Please design the last link before a robot's wrist. It holds the wrist from one side only. Datum: its root face, on the roll axis.

The root bolts to a plate with nine M6 threads and two 6 mm pins. The bend axis lies 270 mm ahead. There a bolted bearing, 132 x 15 mm with eight M5 holes on a 120 mm circle, lies 62 to 77 mm beside the roll axis. The wrist turns within 60 mm of the roll axis.

Two pinion shafts run forward, 94.2 and 97 mm beside the roll axis, one 25 mm above and one 25 mm below it. Each has a pair of 40 mm tapered bearings at the root and a 24 x 16 mm needle bearing from 192 to 208 mm. The tapered bearings' cups are 11 mm wide each, and the plate clamps each pair of cups through a 2.25 mm ring in the same bore, which is ground at assembly to stand 0.03 mm proud of the root face. The shafts drive two 104 mm wheels on the bend axis, which are fitted after the bolted bearing; the wheels' end screw reaches 117.5 mm out.

The payload brings 200 N m at the root; the bend axis peaks at 300 N m. Grease inside, coolant outside. 60 a year.

With the wrist on one side, the link becomes a deep box beside it that is also the gear housing. A sand casting in A356 with two cores gives that shape; the seats are milled and the rest is painted.

The box reaches from 68 to 120 mm beside the roll axis. Inside, that leaves 8 mm to the turning wrist. Outside, the wheels' end screw stays 2.5 mm under the cover. The outer side is open: the 104 mm wheels go in through a 108 mm bore once the bearing is bolted in, and twelve M4 threads hold the cover.

Each pair of tapered bearings sits in one bore from the root, against a shoulder 24.25 mm deep. The needle seats are reamed on the same axes from the same side.

The root flange is 12 mm thick. Notches ahead of it let a key reach the screws from outside the gear room. Two grease ports open into the gear room.

The part in CadQuery (millimetres):

```python
"""Forearm. The origin lies on the roll axis, 620 behind the root face: the root face is x = 620 and the bend axis x = 890. The box lies toward -y, and z is up."""

import math
import cadquery as cq

FOREARM_LENGTH = 890
PITCH = {4: 0.7, 5: 0.8, 6: 1}
CLEARANCE = {6: 6.6}
COUNTERBORE = {6: 11}
LEAD_IN = 0.5
WIDE_PLAY = 0.12
RING_GRIP = 0.02
DRILL_POINT = 140


def polar(radius, angle, centre=(0, 0)):
    return centre[0] + radius * math.cos(math.radians(angle)), centre[1] + radius * math.sin(math.radians(angle))


def circle_of(across, angles, centre=(0, 0)):
    return [polar(across / 2, a, centre) for a in angles]


def grid(us, vs):
    return [(u, v) for u in us for v in vs]


def corners(u0, u1, v0, v1, radius):
    """The wheels of a rounded rectangle."""
    return [(u1 - radius, v0 + radius, radius), (u1 - radius, v1 - radius, radius), (u0 + radius, v1 - radius, radius), (u0 + radius, v0 + radius, radius)]


def belt_arcs(wheels, inset=0):
    """Start, middle and end of each arc of a belt laid anticlockwise round wheels (u, v, radius)."""
    normals = [math.degrees(math.atan2(b[1] - a[1], b[0] - a[0]) - math.acos((a[2] - b[2]) / math.dist(a[:2], b[:2]))) for a, b in zip(wheels, wheels[1:] + wheels[:1])]
    arcs = []
    for (u, v, r), start, end in zip(wheels, normals[-1:] + normals, normals):
        sweep = (end - start) % 360
        arcs.append([polar(r - inset, start + sweep * k / 2, (u, v)) for k in range(3)])
    return arcs


def side(y):
    """A workplane across Y, in x and z; its normal is -y."""
    return cq.Workplane("XZ", origin=(0, y, 0))


def root(x):
    """A workplane across X, in y and z; its normal is +x."""
    return cq.Workplane("YZ", origin=(x, 0, 0))


def outline(face, wheels, inset=0):
    first, *others = belt_arcs(wheels, inset)
    belt = face.moveTo(*first[0]).threePointArc(first[1], first[2])
    for start, middle, end in others:
        belt = belt.lineTo(*start).threePointArc(middle, end)
    return belt.close()


def drafted(wheels, levels):
    """Lofts an outline through levels (y, inset)."""
    return cq.Workplane(obj=cq.Solid.makeLoft([outline(side(y), wheels, inset).val() for y, inset in levels], True))


def turned(face, places, profile):
    """Turns a profile (radius, height along the face's normal) at each place."""
    tool = cq.Workplane("XZ").polyline(profile).close().revolve(360, (0, 0, 0), (0, 1, 0)).val()
    return face.pushPoints(places).eachpoint(lambda place: tool.moved(place), True)


def seat(face, places, size, depth):
    """A fit, with a lead-in."""
    r = size / 2
    return turned(face, places, [(0, 0), (r + LEAD_IN, 0), (r, LEAD_IN), (r, depth), (0, depth)])


def drilled(face, places, size, depth, pilot=None):
    """Holes along the face's normal, or against it where depth is negative; pilot is the diameter and depth of the drill that opens a tapped or reamed hole."""
    d, deep = pilot or (size, depth)
    step = [(size / 2, depth), (d / 2, depth)] if pilot else []
    tip = math.copysign(d / 2 / math.tan(math.radians(DRILL_POINT / 2)), deep)
    return turned(face, places, [(0, 0), (size / 2, 0), *step, (d / 2, deep), (0, deep + tip)])


def tapped(face, places, size, reach):
    """Threads two pitches deeper than the screws reach, and their drill two pitches deeper still."""
    runout = math.copysign(2 * PITCH[size], reach)
    return drilled(face, places, size, reach + runout, (round(size - PITCH[size] + 0.01, 1), reach + 2 * runout))


STOCK = 3  # left on castings where they are machined
FOREARM_ROOT = 620
HYPOID_OFFSET = 25
HYPOID_WHEEL = 104
SHAFTS_AT = [(-94.2, HYPOID_OFFSET), (-97, -HYPOID_OFFSET)]
THRUST_OUTSIDE, THRUST_WIDTH, THRUST_CUP = 40, 13.25, 11
NEEDLE_BEARING, NEEDLE_AT, NEEDLE_GRIP = (18, 24, 16), 812, 0.03  # a drawn cup's seat in light metal is R6
CAGE_ROOM_ACROSS = 36.5
CUP_SHOULDER = FOREARM_ROOT + THRUST_WIDTH - THRUST_CUP + 2 * THRUST_CUP
SIDE_INNER, SIDE_PARTING, SIDE_OUTER, HEAD_RADIUS = -68, -90, -120, 72
BEND_BEARING = (60, 132, 15)
BEND_FACE = -62
BEND_SEAT = BEND_FACE - BEND_BEARING[2]
BEND_OUTER_BOLTS = circle_of(120, (0, 45, 90, 130, 180, 230, 270, 315), (FOREARM_LENGTH, 0))
SIDE_COVER_BOLTS = [*circle_of(122, (22, 68, 112, 248, 292, 338), (FOREARM_LENGTH, 0)), *grid((790,), (-52, 52)), *grid((730,), (-48, 48)), *grid((668,), (-44, 44))]
ROOT_BOLTS, ROOT_FRONT = grid((-92, -76, -60), (-66, 66)) + grid((-48,), (-40, 0, 40)), FOREARM_ROOT + 12
ROOT_DOWELS = grid((-112,), (-48, 48))
DOWEL = (6, 16)

# The casting: root flange, then the box and its round head
flange = outline(root(FOREARM_ROOT - 8), [(-48, -58, 14), (-48, 58, 14), (SIDE_PARTING, 44, 32), (SIDE_PARTING, -44, 32)]).extrude(26)
flange = flange.intersect(drafted(corners(FOREARM_ROOT - STOCK, ROOT_FRONT + 3, -90, 90, 3), [(-126, 0.7), (SIDE_PARTING, 0), (-30, 1.1)]))
box = drafted(
    [(FOREARM_LENGTH, 0, HEAD_RADIUS), (FOREARM_ROOT + 10, 43, 10), (FOREARM_ROOT + 10, -43, 10)],
    [(SIDE_OUTER - STOCK, 1), (SIDE_PARTING, 0), (SIDE_INNER - 3, 0.6), (SIDE_INNER, 2.5)],
)
forearm = flange.union(box)

# The room inside, as cast
shaft_room = drafted(
    [(796, -30, 10), (796, 30, 10), (668, 28, 10), (668, -28, 10)],
    [(SIDE_OUTER - 25, 1), (SIDE_OUTER - STOCK, 0), (SIDE_INNER - 10, 0.5), (SIDE_INNER - 7, 3.5)],
)
wheel_radius = HYPOID_WHEEL / 2 - 1
wheel_room = turned(side(0), [(FOREARM_LENGTH, 0)], [
    (0, 25 - SIDE_OUTER),
    (wheel_radius - 1.2, 25 - SIDE_OUTER),
    (wheel_radius + 0.3, -SIDE_PARTING),
    (wheel_radius - 0.7, -SIDE_INNER - 22),
    (0, -SIDE_INNER - 22),
])
forearm = forearm.cut(shaft_room).cut(wheel_room)

# Outer side: cover face, wheel pocket, cover screws and recess
forearm = (
    forearm
    .cut(side(SIDE_OUTER).center(790, 0).rect(380, 170).extrude(STOCK + 1))
    .cut(side(SIDE_OUTER).center(FOREARM_LENGTH, 0).circle((HYPOID_WHEEL + 4) / 2).extrude(SIDE_OUTER - BEND_SEAT - 4))
    .cut(tapped(side(SIDE_OUTER), SIDE_COVER_BOLTS, 4, -8))
    .cut(side(SIDE_OUTER).center(NEEDLE_AT + 9, 0).slot2D(50, 10).extrude(-12))
)

# Inner side: bend bearing's seat and screws
forearm = (
    forearm
    .cut(seat(side(SIDE_INNER), [(FOREARM_LENGTH, 0)], BEND_BEARING[1] + WIDE_PLAY, SIDE_INNER - BEND_SEAT))
    .cut(tapped(side(BEND_SEAT), BEND_OUTER_BOLTS, 5, 20 - (BEND_BEARING[2] - 5.5)))
)

# Grease plugs: spot faces and threads through the walls
head_top = cq.Workplane("XY", origin=(0, 0, HEAD_RADIUS - 3))
forearm = (
    forearm
    .cut(head_top.pushPoints([(FOREARM_LENGTH, -105)]).circle(COUNTERBORE[6] / 2).extrude(4))
    .cut(tapped(head_top, [(FOREARM_LENGTH, -105)], 6, -16.5))
    .cut(side(SIDE_INNER - 1.5).pushPoints([(740, 0)]).circle(COUNTERBORE[6] / 2).extrude(-3))
    .cut(tapped(side(SIDE_INNER - 1.5), [(740, 0)], 6, 6.5))
)

# Root face, and the shafts' bores
needle_size, needle_end = NEEDLE_BEARING[1] - NEEDLE_GRIP, NEEDLE_AT + NEEDLE_BEARING[2]
forearm = (
    forearm
    .cut(root(FOREARM_ROOT).center(-78, 0).rect(120, 180).extrude(-6))
    .cut(seat(root(FOREARM_ROOT), SHAFTS_AT, THRUST_OUTSIDE - RING_GRIP, CUP_SHOULDER - FOREARM_ROOT))
    .cut(root(CUP_SHOULDER).pushPoints(SHAFTS_AT).circle(CAGE_ROOM_ACROSS / 2).extrude(4))
    .cut(root(CUP_SHOULDER + 4).pushPoints(SHAFTS_AT).circle(33 / 2).extrude(666 - CUP_SHOULDER - 4))
    .cut(drilled(root(800), SHAFTS_AT, needle_size, needle_end - 800, (23.5, needle_end - 799)))
    .cut(drilled(root(needle_end), SHAFTS_AT, 21, NEEDLE_AT + 38 - needle_end))
    .cut(drilled(root(FOREARM_ROOT), ROOT_BOLTS, CLEARANCE[6], ROOT_FRONT + 3 - FOREARM_ROOT))
    .cut(drilled(root(FOREARM_ROOT), ROOT_DOWELS, DOWEL[0], 8.5, (5.8, 9.5)))
)

# Room for the root screws' heads
forearm = (
    forearm
    .cut(side(-32).pushPoints(grid((ROOT_FRONT + 11,), (-70, 70))).rect(22, 36).extrude(-32 - (SIDE_OUTER - 4)).edges("|Y").fillet(8))
    .cut(side(-32).center(ROOT_FRONT + 11, 0).rect(22, 150).extrude(-32 - (SIDE_INNER + 2)).edges("|Y").fillet(8))
)

result = forearm
```
